Inside the palm of a prosthetic hand, an M8 nut pulls against a 4 mm wall of printed PLA, which creeps under steady pressure. A part is wanted between nut and wall.

- Datum: the bolt's axis; the wall has a 9 mm hole there.
- Nut: 13 mm across flats.
- The pocket is 13.4 mm wide. Its blind end is 10.5 mm from the axis; the opposite side is open, and the part slides in from there after the nut.
- Height left under the nut: 2.3 mm.
- Steady clamp: 1010 N, for years.
- Pressure on the PLA: at most 6 MPa.
- Sweat can reach it.
- 50 a year.

On its own the nut, whose corners are chamfered, bears on a ring about 11.6 mm across. Round the 9 mm hole that leaves about 42 mm², or 24 MPa, four times what is allowed. A plate of 13 by 21 mm with a 9 mm hole has about 207 mm², which gives 4.9 MPa.

The width leaves 0.4 mm in the pocket. The length places it: when the plate meets the blind end, its hole stands on the bolt's axis, so nobody has to line it up through the window. At 1.9 mm thick it slides under the nut with 0.4 mm to spare.

It has to be metal, since another piece of creeping plastic would only move the problem. Aluminium sheet is laser-cut, tumbled so that no burr scores the pocket, and anodised against sweat. Corners of 1.5 mm help it in.

The model, in OpenSCAD:

```openscad
// Nut plate.

$fn = 96;

bolt_hole = 9;
nut_flats = 13;
nut_plate = [nut_flats, 21];
nut_plate_t = 1.9;
nut_plate_corner = 1.5;

module nut_plate_outline() {
    difference() {
        offset(r = nut_plate_corner)
            offset(delta = -nut_plate_corner)
                square(nut_plate, center = true);
        circle(d = bolt_hole);
    }
}

linear_extrude(height = nut_plate_t)
    nut_plate_outline();
```
